On each jack of a pipe handler, a hose-carrying chain ends on a small shelf above the jack's head plate, and this part holds the shelf up. The shelf's underside is 100 mm above the plate. Hoses drop through an oval opening, 56 × 32 mm, in both shelf and plate, one above the other. From the opening's centre, the shelf reaches 50 mm along the oval's long axis on the side where the part can stand. The chain and hoses weigh only a few kilograms, but a boot or tool may strike the shelf with 1 kN. There are four jacks to a machine, 48 parts a year, all exposed to mud and rain.

Only a small upright is needed, and it has to keep out of the hoses' way. A piece of 60 × 12 mm flat bar in S355, sawn square to 100 mm, does it. It is welded to plate and shelf and painted.

The bar stands with its 12 mm thickness along the oval's long axis. The opening ends 28 mm from its centre and the shelf at 50 mm, so the post fits at 34 to 46 mm, 6 mm clear of the opening.

The knock is easily carried. If 1 kN pushes the shelf across the bar's thin direction, it gives 100 N m at the foot; with a modulus of 60 × 12² / 6 = 1,440 mm³ that is 69 N/mm². The 60 mm width also gives the shelf a long weld, so that it doesn't twist.

The model, in CadQuery:

```python
"""Loop post, drawn lying down: x runs up from the head plate, z along the oval's long axis."""

import cadquery as cq

CARRIER_BAR = (60, 12)
HEAD_Z = 290
HEAD_PLATE = 20
LOOP_FOOT = 410

length = LOOP_FOOT - HEAD_Z - HEAD_PLATE

result = cq.Workplane("YZ").rect(*CARRIER_BAR).extrude(length)
```
